Background: on either side of a transfer cart's rear drive, one horizontal plate carries a swivel caster below and equipment above. The same part must serve left and right. Distances are a, rearward from the well's bulkhead, and y, out from the midline.

- It is welded to the bulkhead, to a lengthwise web at y 290 and to the side wall at y 694. The underside is 200 mm above the floor.
- Caster: four M12 screws on 80 x 105 mm about a 240, y 545; 7.1 kN.
- Equipment panel: M6 at a 28 and 532, y 373 and 627.
- Hydraulic unit, 27.5 kg: M8 at a 200 and 360, y 390 and 550.
- Two electrical units: M5 at a 134.5 and 321.5, y 605, and at a 354 and 486, y 608.
- A lifting boss of 90 x 25 mm is welded on top, against the side wall, at a 180 to 270. Four such bosses, each with an M24 eye, lift the empty cart of 1800 kg.
- Cables drop past it into a beam below, at a up to 90 and y above 645.
- 90 pieces a year.

The caster and the lifting boss set the thickness. The caster's 7.1 kN stands 255 mm from the web and 149 from the wall: 7.1 x 255 x 149 / 404 = 670 N m. Spread over some 300 mm of 15 mm plate, that is about 60 MPa, even with the edges taken as free to turn. S355 has ample reserve for a swinging caster and floor joints. Lifting bends the plate's edge at the wall harder. If only two eyes carry, each pulls 1800 x 9.81 / 2 = 8.8 kN; even 70 mm out from the boss's middle that is 620 N m, and on the boss's 90 mm alone some 180 MPa, about half the yield point. That holds for upright slings only. A four-leg sling at 45 degrees would also pull each eye inward with some 5 kN, 110 mm above the plate: another 550 N m, and in all about 350 MPa, the yield point. So the cart must be lifted from a frame, on upright slings.

Fifteen millimetres also gives the M12 screws more than one diameter of thread, so the caster bolts on from below without nuts among the equipment.

The plate is 560 x 404 mm. Its outline is laser-cut; its holes are drilled and tapped, for in 15 mm plate the 4.2 mm core hole of an M5 is too narrow for the laser. All holes go right through, and every shelf gets the full set for panel, hydraulic unit and electrical units. Turned over, the same piece then fits the other side. A notch of 115 x 54 mm at the corner between bulkhead and wall lets the cables down.

The part in build123d (millimetres):

```python
"""Rear shelf."""

from build123d import *

WIDTH = 1400
SKIN, PLATE, HEAVY = 6, 10, 15  # sheet, frame plates and bearing plates
SIDE_Y = WIDTH / 2
INSIDE_Y = SIDE_Y - SKIN
REAR_SHELF_LENGTH = 560
BEAM_Y = 280
BAY_Y = BEAM_Y + PLATE
SHELF_NOTCH = (115, 640)
CASTER_A = 240
CASTER_Y = 545
CASTER_BOLTS = [(x, y) for x in (-40, 40) for y in (-52.5, 52.5)]  # ISO 22883 plate, 140 x 110
PANEL_EDGE = 15
PANEL_Y = 500
PANEL_W = 280
PANEL_INSET = 13
EAR = 12
UNITS = {
    "fuse": (100, 40, 45, [(35, 0), (-35, 0), (0, 0)]),
    "contactor": (70, 55, 60, [(22, 0), (-22, 0), (0, 18)]),
    "bus": (175, 50, 45, [(25 * k, 0) for k in range(-3, 4)]),  # plus, minus, plus, two-pole ways of 63, 63 and 20 A, minus
    "converter": (130, 90, 38, [(x, 0) for x in (-45, 0, 45)]),
    "charger": (240, 110, 70, [(x, 0) for x in (-100, -60, 20, 70, 100)]),
    "traction": (150, 100, 55, [*((x, 0) for x in (-55, 18, 54, -15, 36)), (7, 25)]),
    "steering": (110, 80, 40, [(x, 0) for x in (-36, -12, 12, 36)]),
    "pump": (120, 60, 55, [(x, 0) for x in (-30, 10, 45)]),
    "plc": (130, 100, 75, [(x, y) for y in (25, -25) for x in (-48, 0, 48)]),
    "safety": (110, 100, 75, [(-40, -25), (-20, -25), (0, -25), (20, 25), (40, 25), (-40, 0), (-40, 25), (40, -25), (20, -25), (0, 0)]),
}
PUMP_UNITS = [("bus", 228, 605), ("pump", 420, 608)]
PUMP_A = 380
PUMP_Y = 470
PUMP_FEET = [(x, y) for x in (-180, -20) for y in (-80, 80)]
SIDES = ENDS = (-1, 1)  # near and far; front and rear


def moved(points, x, y):
    return [(x + u, y + v) for u, v in points]


def ear_holes(units):
    """Where the screws of those units stand: a and y."""
    return [(a + end * (UNITS[kind][0] + EAR) / 2, y) for kind, a, y in units for end in ENDS]


def panel_screws(bay_length, side=1):
    return [
        (a, side * PANEL_Y + y * (PANEL_W / 2 - PANEL_INSET))
        for a in (PANEL_EDGE + PANEL_INSET, bay_length - PANEL_EDGE - PANEL_INSET) for y in SIDES
    ]


SHELF_TAPS = [(12, moved(CASTER_BOLTS, CASTER_A, CASTER_Y))]
REAR_SHELF_TAPS = [*SHELF_TAPS, (6, panel_screws(REAR_SHELF_LENGTH)), (8, moved(PUMP_FEET, PUMP_A, PUMP_Y)), (5, ear_holes(PUMP_UNITS))]


def holes(points, diameter):
    """Through holes along z."""
    with Locations(*points):
        Hole(diameter / 2)


def tapped(taps):
    for thread, points in taps:
        holes(points, thread)


def between(x0, x1, y0, y1, radius=0, mode=Mode.ADD):
    """A rectangle of the open sketch, by its sides."""
    with Locations(((x0 + x1) / 2, (y0 + y1) / 2)):
        if radius:
            RectangleRounded(abs(x1 - x0), abs(y1 - y0), radius, mode=mode)
        else:
            Rectangle(abs(x1 - x0), abs(y1 - y0), mode=mode)


length = REAR_SHELF_LENGTH
taps = REAR_SHELF_TAPS

with BuildPart() as plate:
    with BuildSketch():
        between(0, length, BAY_Y, INSIDE_Y)
        between(-20, SHELF_NOTCH[0], SHELF_NOTCH[1], SIDE_Y + 20, 10, Mode.SUBTRACT)
    extrude(amount=HEAVY)
    tapped(taps)

result = plate.part
```
